A walking robot of about 34 g needs its lower leg, transparent like a teaching exhibit should be. The datum is the knee pin, 1.46 mm thick, in a fork whose slot is 3.3 mm wide and 5.4 mm deep from the pin. The foot touches the bench 34.4 mm below the pin and 16.8 mm outboard, and bears up to 0.36 N. A rubber cord, 0.7 mm thick, loops round the leg about 3.0 mm below the pin and 4.1 mm outboard and pulls inward with 3.4 N; a 0.5 mm polyester cord holds against it with about 1.8 N, 9.8 mm above the pin and 4.3 mm inboard, and its end must be clamped by an M1.6 screw so that its length can be set. Twelve a year.

Everything this leg does lies in one plane, so it can be a single outline milled from 3 mm clear polycarbonate sheet. The fork leaves 0.3 mm of float, which allows for the sheet's thickness.

Round the pin is a boss 8.8 mm across, 1 mm short of the slot's end. Where the 3.2 mm wide shank leaves it, a 1 mm radius forms the hollow in which the rubber sits. The toe is rounded to 1.2 mm.

Above the knee a mast 13.4 mm long leans 12° inboard to reach the cord. Shallow notches 11.4 mm up keep the winding in place, and a 1.6 mm cross hole at 6.1 mm takes the clamp screw. That hole is the mast's weakest section, with 1.4 mm of thickness left. The cord's line passes 4.5 mm from it and bends it with 1.8 × 4.5 = 8 N mm, or 3 MPa. The shank sees 0.36 × 16.8 = 6 N mm, about 1 MPa.

The model, in OpenSCAD:

```openscad
// Shin.

$fn = 96;
eps = 0.01;

SHIN = 38.25;
FOOT_LEAN = 26;
KNEE_Z = SHIN * cos(FOOT_LEAN);
FOOT_OUT = SHIN * sin(FOOT_LEAN);
PIN_D = 1.5;
SCREW_D = 1.6;
EDGE = 0.3;
LEAD_IN = 0.15;
INSIDE_R = 1;
SIDES = [1, -1];
SHIN_T = 3;
SHIN_W = 3.2;
KNEE_D = 8.8;
SHANK_L = 33;
SHANK_LEAN = 31.5;
TOE_R = 1.2;
MAST_L = 13.4;
MAST_W = 3.4;
MAST_LEAN = 12;
MAST_R = 0.6;
NOTCH_AT = 11.4;
NOTCH_R = 1.5;
NOTCH_DEPTH = 0.35;
CLIP_AT = 6.1;

function polar(radius, angle, centre = [0, 0]) =
    centre + radius * [cos(angle), sin(angle)];

ankle = polar(SHANK_L, SHANK_LEAN - 90);
toe = [FOOT_OUT, TOE_R - KNEE_Z];

// A disc of the shin's thickness, chamfered on both faces.
module disc(r) {
    h = SHIN_T / 2;
    rotate_extrude()
        polygon([[0, -h], [r - EDGE, -h], [r, EDGE - h],
                 [r, h - EDGE], [r - EDGE, h], [0, h]]);
}

// A round cutter that flares at both faces.
module bore(r, edge = EDGE) {
    h = SHIN_T / 2;
    rotate_extrude()
        polygon([[0, -h - eps], [r + edge + eps, -h - eps], [r, edge - h],
                 [r, h - edge], [r + edge + eps, h + eps], [0, h + eps]]);
}

// Fills an inside corner; the first point is the centre of the fillet.
module web(points, r) {
    difference() {
        linear_extrude(SHIN_T, center = true) polygon(points);
        translate(points[0]) bore(r);
    }
}

// The two fillets between the knee boss and a limb that leaves it along +y.
module knee_fillets(width) {
    x = width / 2 + INSIDE_R;
    y = sqrt(pow(KNEE_D / 2 + INSIDE_R, 2) - x * x);
    for (side = SIDES)
        web([[side * x, y], [0, y], [0, 0]], INSIDE_R);
}

module mast() {
    difference() {
        hull()
            for (side = SIDES, y = [MAST_R, MAST_L - MAST_R])
                translate([side * (MAST_W / 2 - MAST_R), y]) disc(MAST_R);
        for (side = SIDES)
            translate([side * (MAST_W / 2 + NOTCH_R - NOTCH_DEPTH), NOTCH_AT])
                bore(NOTCH_R);
    }
    knee_fillets(MAST_W);
}

module shank() {
    hull()
        for (y = [0, SHANK_L])
            translate([0, y]) disc(SHIN_W / 2);
    knee_fillets(SHIN_W);
}

module foot() {
    hull() {
        translate(ankle) disc(SHIN_W / 2);
        translate(toe) disc(TOE_R);
    }

    // fillet in the bend of the ankle
    r = 2 * INSIDE_R;
    reach = SHIN_W / 2 + r;
    run = toe - ankle;
    shank_side = SHANK_LEAN - 180;
    toe_side = atan2(run.y, run.x) - acos((SHIN_W / 2 - TOE_R) / norm(run));
    centre = polar(reach / cos((shank_side - toe_side) / 2),
                   (shank_side + toe_side) / 2, ankle);
    web([centre, polar(-reach, shank_side, centre), ankle,
         polar(-reach, toe_side, centre)], r);
}

// Mast, knee boss, shank and toe, as they stand.
rotate([90, 0, 0])
difference() {
    union() {
        rotate(MAST_LEAN) mast();
        disc(KNEE_D / 2);
        rotate(SHANK_LEAN - 180) shank();
        foot();
    }
    // knee pin
    bore(PIN_D / 2, LEAD_IN);
    // clip screw
    rotate(MAST_LEAN)
        translate([0, CLIP_AT, 0])
            rotate([0, 90, 0])
                cylinder(d = SCREW_D, h = 2 * MAST_W, center = true);
}
```
